A sensitive radio front end, working up to 335 MHz, sits beside a noisy processor in a drone's receiver. Each is a board of 68 x 86 x 1.6 mm with four 3.2 mm holes at 60 x 78 mm. We need one housing that screens them from each other and from outside.

It stands in a plastic case with 109 x 259 mm of floor, where 3.4 mm holes wait at x = ±14, y = ±97 from the centre. Height may reach 40 mm. A flat metal lid, made separately, closes the housing and carries 220 g of electronics. Leave 3 mm free under the boards and 15 mm above them.

Leads up to 2.5 mm thick enter at both ends and cross between the boards, and they must lift out with their plugs on. Five a year, so no tooling.

Screening wants closed metal with few joints, so I mill the box from solid 6061 aluminium. Most of the block becomes chips, but for five pieces that is cheaper than a mould, and there are no seams below the lid.

The box measures 76 x 200 x 28 mm. Two chambers of 72 x 91 mm lie end to end with a wall between them. The long sides are 2 mm thick. The end and middle walls are 6 mm, because they take the M3 threads for the lid from above and, in the end walls, for the case's screws from below.

The boards rest on corner pads 5 mm high over a 2 mm floor, which leaves 5 mm beneath and 19 mm above. Leads lie in notches 12 mm wide and 8 mm deep, open at the top. At 335 MHz a wave is 0.9 m long, so such a gap leaks little while it is empty. A lead through it, though, carries noise past the wall. Screened leads must therefore have their braid bared in the notch and pressed to the metal by conductive foam under the lid, and wires without a screen need a filter where they enter. Corners of 3.5 mm radius suit an ordinary cutter.

With screws alone, the lid's joint would be the weak spot. They stand 97 mm apart along the sides, a ninth of a wave, and 58 mm apart across the end and middle walls; the usual limit is a twentieth, 45 mm. So a gasket closes the joint between them: a strip of soft conductive foam, 2 mm wide and 1 mm thick, with conductive adhesive. It runs the whole length of both sides, outside the screws, and along the end and middle walls from the screws to the notches. The walls' tops are milled 0.5 mm lower to seat it, except for a land of 6 mm radius round each screw, where the lid meets the metal. Squeezed to half its thickness, the foam may push with no more than 0.1 N per mm of its length. The lid, of 1.5 mm aluminium, then bows by less than 0.2 mm between the screws, and the strip stays squeezed by at least 0.3 mm. The model below has the strip's seat, but still lacks the foam and filters at the notches.

The part in build123d (millimetres):

```python
"""Screening box. Two chambers: the front end at -y, the processor at +y."""

from build123d import *

POST_THREAD = 8
SCREEN_SIZE = (76, 200, 28)
SCREEN_WALL = 2
SCREEN_END = 6
SCREEN_R = 3.5
SCREEN_SCREW_X, SCREEN_FOOT_X, SCREEN_NOTCH, PAD_H, PAD_R = 29, 14, (12, 8), 7, 4.5
SCREEN_SEAT, SCREEN_LAND = 0.5, 6  # depth of the gasket's seat, and radius of the lands that carry the lid round its screws
RADIO_BOARD_HOLE = (30, 39)
CHAMBER_Y = (SCREEN_SIZE[1] - SCREEN_END) / 4
TOP = (Align.CENTER, Align.CENTER, Align.MAX)
FLIP = Rot(180, 0, 0)


def corners(x, y):
    return [(x, y), (-x, y), (-x, -y), (x, -y)]


SCREEN_WALLS = (-2 * CHAMBER_Y, 0, 2 * CHAMBER_Y)
SCREEN_LID_SCREWS = [(s * SCREEN_SCREW_X, y) for y in SCREEN_WALLS for s in (-1, 1)]
SCREEN_FEET = corners(SCREEN_FOOT_X, 2 * CHAMBER_Y)
BOARD_PADS = [(x, s * CHAMBER_Y + y) for s in (-1, 1) for x, y in corners(*RADIO_BOARD_HOLE)]

width, length, height = SCREEN_SIZE
chamber = (width - 2 * SCREEN_WALL, 2 * CHAMBER_Y - SCREEN_END)
with BuildPart() as part:
    with BuildSketch():
        RectangleRounded(width, length, SCREEN_R)
    extrude(amount=height)
    with BuildSketch(Plane.XY.offset(PAD_H)), Locations((0, -CHAMBER_Y), (0, CHAMBER_Y)):
        RectangleRounded(*chamber, SCREEN_R)
    extrude(amount=height, mode=Mode.SUBTRACT)
    with BuildSketch(Plane.XY.offset(SCREEN_WALL)) as floor:
        with Locations((0, -CHAMBER_Y), (0, CHAMBER_Y)):
            Rectangle(chamber[0], 2 * (RADIO_BOARD_HOLE[1] - PAD_R))
            Rectangle(2 * (RADIO_BOARD_HOLE[0] - PAD_R), chamber[1])
        fillet(floor.vertices(), SCREEN_R)
    extrude(amount=PAD_H, mode=Mode.SUBTRACT)
    with Locations((0, 0, height)):
        Box(SCREEN_NOTCH[0], length, SCREEN_NOTCH[1], align=TOP, mode=Mode.SUBTRACT)  # cable way
    with BuildSketch(Plane.XY.offset(height - SCREEN_SEAT)):
        Rectangle(2 * width, 2 * length)
        with Locations(*SCREEN_LID_SCREWS):
            Circle(SCREEN_LAND, mode=Mode.SUBTRACT)
    extrude(amount=height, mode=Mode.SUBTRACT)  # seat of the conductive foam strip, 2 x 1 mm
    with Locations(*[(x, y, height) for x, y in SCREEN_LID_SCREWS], *[(x, y, PAD_H) for x, y in BOARD_PADS], *[Pos(x, y) * FLIP for x, y in SCREEN_FEET]):
        Cylinder(1.5, POST_THREAD, align=TOP, mode=Mode.SUBTRACT)

result = part.part
```
